- Bracket that joins a sloping rafter to the end of a leg or ridge tube in a solar rack. One design must serve every such place, whatever the tube's angle.
- Datum: the rafter's underside, at its centre line. The rafter's foot is flat, 58 mm wide and 4 mm thick.
- Two clamps, 80 mm long, hold the foot. Their M8 bolts stand 39 mm each side of the centre and pull with 10 kN; their heels reach 54 mm out.
- A tapping screw, ST6.3 x 19 with a 4 mm point and a 6 mm head, enters the rafter from below to place and earth it.
- The tube is 55 mm square, with an earthing washer on one side: a 0.5 mm sheet, 0.8 mm over the teeth that bite into tube and cheek. Its M12 bolt lies 60 mm below the datum, 24 mm from the tube's end, and pulls with 25 kN.
- Estimated load: 8.8 kN along the tube, either way.
- 25 years outdoors; 48,000 a year.

At 48,000 a year, casting needs a mould and milling from solid takes long machine time. A table with two cheeks below it has one constant section, so each bracket is an 80 mm slice of extruded 6061-T6, drilled, tapped and anodised with its threads masked.

- **Table:** 110 mm wide, 1 mm more than the clamps' heels need on each side. It is 12 mm thick at the M8 threads, which is 1.5 diameters.
- **Web between the cheeks, 8 mm:** the 19 mm screw then passes the rafter's 4 mm foot with its full thread. Through 12 mm, only 3 mm of full thread would be left.
- **Cheeks:** 6 mm thick and 56.5 mm apart. The tube and washer leave 0.7 mm. Once the washer's teeth have bitten in, that is 1 mm, and drawing each cheek in by half of it takes about 1 kN of the bolt's 25.
- **Bolt hole, 60 mm down:** the tube's corner swings at 36.5 mm and clears the screw's head by 9.5 mm, so the tube can stand at any angle.

The model, in CadQuery:

```python
"""T-joint. The rafter lies on its table; a tube is pinned between its cheeks."""

import cadquery as cq

TUBE = 55
HOLE_M12 = 13
BOND_T = 0.5
BOND_TOOTH_H = 0.15
CHEEK_PLAY = 0.35  # a side, over the teeth; tube and cheeks are each extruded to +-0.3
CHEEK_GAP = TUBE + BOND_T + 2 * (BOND_TOOTH_H + CHEEK_PLAY)
JOINT_L, JOINT_W, JOINT_DROP, JOINT_EDGE = 80, 110, 60, 20
JOINT_T, JOINT_WEB, JOINT_CHEEK = 12, 8, 6
SCREW_HOLE = 7
CLAMP_OFFSET = 39
CLAMP_THREAD = 8
COUNTERSINK = {6: 6.6, 8: 9}  # lead-in of a tapped hole, 90 degrees


def both_halves(half):
    """A symmetric outline from its right half, which runs upward."""
    return [*half, *((-u, *rest) for u, *rest in reversed(half))]


JOINT_SIDE = CHEEK_GAP / 2 + JOINT_CHEEK
JOINT_SECTION = both_halves([(CHEEK_GAP / 2, -JOINT_WEB, 3), (CHEEK_GAP / 2, -JOINT_DROP - JOINT_EDGE, 2), (JOINT_SIDE, -JOINT_DROP - JOINT_EDGE, 1),
                             (JOINT_SIDE, -JOINT_T, 1), (JOINT_W / 2, -JOINT_T, 2), (JOINT_W / 2, 0, 0.5)])


def profile(length, outline):
    """An extrusion that lies along x, centred on the origin."""
    body = (
        cq.Workplane("YZ", origin=(-length / 2, 0, 0))
        .polyline([c[:2] for c in outline])
        .close()
        .extrude(length)
    )
    for u, v, radius in outline:
        body = body.edges("|X").edges(cq.selectors.NearestToPointSelector((0, u, v))).fillet(radius)
    return body


joint = (
    profile(JOINT_L, JOINT_SECTION)
    .faces(">Z")
    .workplane(origin=(0, 0, 0))
    .pushPoints([(0, -CLAMP_OFFSET), (0, CLAMP_OFFSET)])  # tapped M8
    .cskHole(CLAMP_THREAD, COUNTERSINK[CLAMP_THREAD], 90)
    .faces(">Z")
    .workplane(origin=(0, 0, 0))
    .hole(SCREW_HOLE)  # for the stop screw
    .faces("<Y")
    .workplane(origin=(0, 0, -JOINT_DROP))
    .hole(HOLE_M12)
)

result = joint
```
